Each motor of a six-axis robot has an open encoder board on its rear cover. The board needs a lid that keeps out dust, spatter and knocks. Datum: the motor's axis and the cover's flat face.

- Cover: four M4 threads at (±36, ±36) mm.
- Board: 60 mm across, its top 7.6 mm above the face, with screw heads and a flexible lead above it.
- A socket block stands on one side, 45 mm from the axis.
- A soft seal 1.5 mm thick lies under the rim. It must end up squeezed to 1 mm, however hard the screws are tightened.
- Up to 80 °C; IP54.
- 12,000 a year.

At 12,000 a year a mould pays for itself, and PC-ABS is tough enough for knocks at this temperature.

The cap is an octagonal dome, 84 mm across flats and 32 mm high, with walls of 2.5 mm. Its sides lean 3° so that it leaves the mould easily. Inside it is 79 mm across at the rim, which clears the board and leaves height for the lead.

The octagon leaves the corners of a square rim free for the screws. That rim is 86 mm wide and 3 mm thick, so it passes the socket block with 2 mm to spare.

Tightening must not decide how far the seal is squeezed. At each screw hole a knurled steel sleeve is therefore moulded in: 8 mm across, with a bore of 4.5 mm and 4 mm long. It lies flush with the top of the rim and stands 1 mm proud below. The sleeves land on the metal cover and leave the seal at 1 mm.

Plastic feet of the same size hold the seal only while the screws are lightly tightened. A fully tightened M4 pulls with 4 kN or more, which puts about 116 MPa on the 34 mm² of a foot. PC-ABS yields at about 50 MPa, so such a foot is crushed and the seal squeezed further. Steel yields at 235 MPa or more.

The screw's head is 7 mm across and lands on the sleeve alone, so it is the knurl that holds the rim down on the seal. The sleeves are bought. The model shows the plastic, with a hole of 8 mm for each.

The part in FreeCAD (millimetres):

```python
"""Encoder cap. z = 0 is the underside of its rim, 1 mm above the face of the motor's cover."""

import math
import FreeCAD as App
import Part
from FreeCAD import Vector

DRAFT = 1.5

CAP_FLATS, CAP_HEIGHT, CAP_WALL, CAP_SCREW = 84, 32, 2.5, 36
CAP_SLEEVE = 8  # across the bought steel sleeve that is moulded in at each screw; it is 4 long and stands 1 below the rim


def outline(sides, flats, radius, z):
    """A regular polygon with round corners, at height z."""
    step = 2 * math.pi / sides
    reach = (flats / 2 - radius) / math.cos(step / 2)
    arcs = []
    for i in range(sides):
        middle = (i + 0.5) * step
        centre = Vector(reach * math.cos(middle), reach * math.sin(middle), z)
        arcs.append([centre + Vector(radius * math.cos(a), radius * math.sin(a), 0)
                     for a in (i * step, middle, (i + 1) * step)])
    edges = []
    for i, points in enumerate(arcs):
        edges.append(Part.Arc(*points).toShape())
        edges.append(Part.LineSegment(points[2], arcs[(i + 1) % sides][0]).toShape())
    return Part.Wire(edges)


def drafted(sides, flats, radius, height, draft=DRAFT):
    inset = height * math.tan(math.radians(draft))
    foot = outline(sides, flats, radius, 0)
    top = outline(sides, flats - 2 * inset, radius - inset, height)
    return Part.makeLoft([foot, top], True, True)


def encoder_cap_body(wall=0):
    """The outside of the cap, or with a wall the room inside it."""
    height = CAP_HEIGHT - wall
    body = drafted(8, CAP_FLATS - 2 * wall, 6 - wall, height, draft=3)
    top_edges = [e for e in body.Edges if e.CenterOfMass.z > height - 0.01]
    return body.makeFillet(4 - wall, top_edges)


cap = encoder_cap_body()
cap = cap.fuse(drafted(4, CAP_FLATS + 2, 7, 3)).removeSplitter()
cap = cap.cut(encoder_cap_body(CAP_WALL))
for x, y in ((1, 1), (-1, 1), (-1, -1), (1, -1)):
    cap = cap.cut(Part.makeCylinder(CAP_SLEEVE / 2, 3, Vector(x * CAP_SCREW, y * CAP_SCREW, 0)))

result = cap.removeSplitter()
Part.show(result)
```
